A side brush and its motor, 3.6 kg together, hang at the end of a flat steel arm on a sweeper. The arm bends too easily when the lifted brush bounces. Stiffen it from below.

Datum: the brush's axis, at the arm's underside.

- Arm: 5 mm thick and, from 70 mm out, 56 mm wide, with a slot of 20.2 × 5.2 mm centred 130 mm out.
- The arm ends at a cross tube, 32 mm across, centred 215 mm out and 2.5 mm above the underside. The tube is square to the arm's length, but slopes 3° to the arm's underside.
- Motor nuts reach 42 mm out.
- The turning brush disc, 91 mm in radius, has its top 24 mm below the underside.
- Bounce: 3 g, or 106 N at the brush's axis.
- Street dirt and water; 600 a year.

Depth is what a flat arm lacks, so the rib is a 5 mm plate on edge, laser cut from S235 and welded to arm and tube.

It starts 50 mm out, clear of the nuts, only 6 mm deep. It deepens to 28 mm just before the tube, where the bending is greatest. Over the disc's edge it is about 12 mm deep and leaves as much free. At its deepest it lifts the arm's second moment from 583 to about 35,000 mm⁴.

A tenon fills the arm's slot and sets the rib's place without a jig. The rib then runs on under the tube in an open saddle, to 8 mm past the tube's centre, so the load goes into the tube and not only into the arm's end seam. The saddle is cut 0.3 mm over the tube's diameter, which takes up the 3° skew across 5 mm.

CAD program (build123d, mm):

```python
"""Arm rib. On edge under a brush arm, it runs on under the carrier tube."""

from build123d import *

PLATE = 5
TENON = 20
BRUSH_ARM = 215
RIB_TENON_Y = 130
CARRIER_TUBE = (32, 4, 501)
CUT = Mode.SUBTRACT


def holes(points, d, about=(0, 0)):
    """Round holes in the sketch that is being drawn."""
    with Locations([(about[0] + u, about[1] + v) for u, v in points]):
        Circle(d / 2, mode=CUT)


with BuildPart() as rib_plate:
    with BuildSketch(Plane.YZ):
        Polygon((50, 0), (50, -6), (BRUSH_ARM - 25, -28), (BRUSH_ARM + 8, -26), (BRUSH_ARM + 8, 0), align=None)
        with Locations((RIB_TENON_Y, 0)):
            Rectangle(TENON, 2 * PLATE)
        holes([(BRUSH_ARM, PLATE / 2)], CARRIER_TUBE[0] + 0.3)
    extrude(amount=PLATE / 2, both=True)

result = rib_plate.part
```
